Two motor drives stick out at the back of a robot's pelvis, where a handler walks. Each needs a cover that keeps fingers and clothes off but lets it cool without a fan.

Datum is the pelvis plate's rear face and the drive's axis. The drive's flange, 116 mm across and 5 thick, lies on the plate. Its finned body, 94 across, reaches 45.5 mm back, and the cap behind it, 84 across, 54 mm. The plate has M3 threads 53 mm above and below the axis, reached through slots in the flange, 7 mm wide. The plug and its holder, 29 wide, stick out toward the robot's middle, 58.5 mm from the axis and up to 55 mm behind the plate. The cover must come off rearward with the plug left in. A separate duct over the cables between the two drives, 66 mm high and 64 deep, goes on after our cover and ends 0.6 mm from it. Expect knocks and dust, but no rain. We make 100 a year, one shape for both sides.

A round dome leaves no corner to catch on clothing and is stiff with a thin wall. It is 120 mm across and 74 deep, with walls of 1.5 mm and a shoulder of 34 mm radius. Behind the drive 13 to 18.5 mm of air is left.

The skirt is 117 mm inside, so the drive's flange centres it with 0.5 mm all round. Two pillars stand on the flange above and below. The M3 screws go down through them into the plate, with their heads deep inside, so a knock presses on metal and not on the thin skirt.

A notch 34 mm wide, open toward the plate and 57 mm deep, lets the dome slide off past the plug. Only the cable duct closes this notch to fingers, so the robot mustn't run without it; it comes off before the dome. Six slots of 5 mm in the side and six of 4 mm in the rear let air pass the fins.

Everything is symmetrical about the plug's level, so one shape serves both sides. With this many slots and inner pillars, PA12 printing is the simplest way at 100 a year.

The part in build123d (millimetres):

```python
"""Roll drive housing. Its skirt is centred by the drive's flange, on which its two pillars stand."""

import math
from build123d import *

LEFT, RIGHT = -1, 1
CLEAR = {2: 2.2, 2.5: 2.9, 3: 3.4, 4: 4.5, 5: 5.5, 6: 6.6}
LD_PCD = 106
LD_FLANGE_Z = -10
LD_FLANGE_BACK = -15
LD_BACK = -64
PELVIS_BACK = 100
WALL = 1.5
SEAM = 0.6
POD_R, POD_BACK, POD_SHOULDER, POD_CROWN = 60, 174, 34, 6  # the domed housing over each roll drive
POD_SCREWS, POD_NOTCH, POD_VENTS = [(0, side * LD_PCD / 2) for side in (LEFT, RIGHT)], 34, (42, 54, 66)  # through the drive's flange; for the plug; from the inner side
CUT = Mode.SUBTRACT


def closed(corners):
    """The face within corners that are points, or arcs as three points, joined by lines."""
    edges = [Edge.make_three_point_arc(*c) for c in corners if len(c) == 3]
    edges += [Edge.make_line(a[-1], b[0]) for a, b in zip(corners, corners[1:] + corners[:1]) if (a[-1] - b[0]).length > 1e-6]
    return Face(Wire(edges))


def outline(points, radius=0):
    """A polygon with round corners; a third number is that corner's own radius."""
    corners = []
    for before, p, after in zip(points[-1:] + points[:-1], points, points[1:] + points[:1]):
        at, r = Vector(p[:2]), p[2] if len(p) > 2 else radius
        a, b = (Vector(before[:2]) - at).normalized(), (Vector(after[:2]) - at).normalized()
        half = math.acos(a.dot(b)) / 2
        reach = r / math.tan(half)
        corners.append([at + a * reach, at + (a + b).normalized() * (r / math.sin(half) - r), at + b * reach] if r else [at])
    return closed(corners)


def belt(circles):
    """The outline that a belt takes anticlockwise round circles (x, y, radius); a negative radius presses it in."""
    runs = []
    for a, b in zip(circles, circles[1:] + circles[:1]):
        runs.append(math.atan2(b[1] - a[1], b[0] - a[0]) - math.acos((a[2] - b[2]) / math.dist(a[:2], b[:2])))
    corners = []
    for (x, y, r), come, go in zip(circles, runs[-1:] + runs[:-1], runs):
        wrap = (go - come) % math.tau if r > 0 else -((come - go) % math.tau)
        corners.append([Vector(x + r * math.cos(come + wrap * f), y + r * math.sin(come + wrap * f)) for f in ((0, 0.5, 1) if r else (0,))])
    return closed(corners)


def oblong(u0, u1, v0, v1, radius=0):
    return outline([(u0, v0), (u1, v0), (u1, v1), (u0, v1)], radius)


def slot(a, b, width):
    return belt([(*a, width / 2), (*b, width / 2)])


def bent_slot(d, middle, span, width, about=(0, 0)):
    """A slot along a circle, over span degrees between its ends' centres."""
    def at(r, angle):
        return Vector(about) + Vector(r, 0).rotate(Axis.Z, angle)
    turns = (middle - span / 2, middle, middle + span / 2)
    outer, inner = [at((d + width) / 2, t) for t in turns], [at((d - width) / 2, t) for t in turns[::-1]]
    tips = [at(d / 2, t) + Vector(0, way * width / 2).rotate(Axis.Z, t) for t, way in ((turns[2], 1), (turns[0], -1))]
    return closed([outer, [outer[2], tips[0], inner[0]], inner, [inner[2], tips[1], outer[0]]])


def slab(sketch, start, end, plane=Plane.XY, mode=Mode.ADD):
    """Extrudes a sketch, or several, between two heights over a plane."""
    faces = [plane.offset(start) * face for face in (sketch if isinstance(sketch, list) else [sketch])]
    extrude(faces, amount=abs(end - start), dir=plane.z_dir * math.copysign(1, end - start), mode=mode)


def bosses(points, d, start, end, plane=Plane.XY, mode=Mode.ADD):
    with Locations(*[plane.location * Pos(u, v, (start + end) / 2) for u, v in points]):
        Cylinder(d / 2, abs(end - start), mode=mode)


def holes(points, d, start, end, plane=Plane.XY):
    bosses(points, d, start, end, plane, CUT)


def radial(angle, z=0):
    """A plane through the z axis whose normal points outward at that angle."""
    return Plane((0, 0, z), x_dir=(0, 0, 1), z_dir=Vector(1, 0, 0).rotate(Axis.Z, angle))


CENTRE = [(0, 0)]
LD_FLANGE_T = LD_FLANGE_Z - LD_FLANGE_BACK


def pod(wall=0):
    """About a roll drive's axis, standing on the pelvis plate; a wall shrinks it."""
    high, r = POD_BACK - PELVIS_BACK - wall, POD_R - wall
    with BuildPart() as dome:
        revolve(Plane.XZ * outline([(0, 0), (r, 0), (r, high - POD_CROWN, POD_SHOULDER - wall), (18, high, 100), (0, high)]), Axis.Z)
    return dome.part


high = POD_BACK - PELVIS_BACK
with BuildPart() as room:
    add(pod(WALL))
    slab([slot((x, y), (2 * x, 2 * y), 9.5) for x, y in POD_SCREWS], LD_FLANGE_T, high, mode=CUT)
with BuildPart() as housing:
    add(pod())
    add(room.part, mode=CUT)
    holes(CENTRE, 2 * POD_R + 2, 0, SEAM / 2)
    holes(POD_SCREWS, 6.5, LD_FLANGE_T + 3, high)
    holes(POD_SCREWS, CLEAR[3], 0, high)
    slab(oblong(-POD_NOTCH / 2, POD_NOTCH / 2, -10, LD_FLANGE_Z - LD_BACK + 3, 4), 30, POD_R + 1, Plane.YZ, CUT)
    for angle in POD_VENTS:  # air rises past the drive's fins
        for side in (LEFT, RIGHT):
            slab(slot((11, 0), (38, 0), 5), POD_R - 5, POD_R + 1, radial(side * angle), CUT)
    slab([bent_slot(52, 60 * k, 36, 4) for k in range(6)], high - 10, high, mode=CUT)

result = housing.part
```
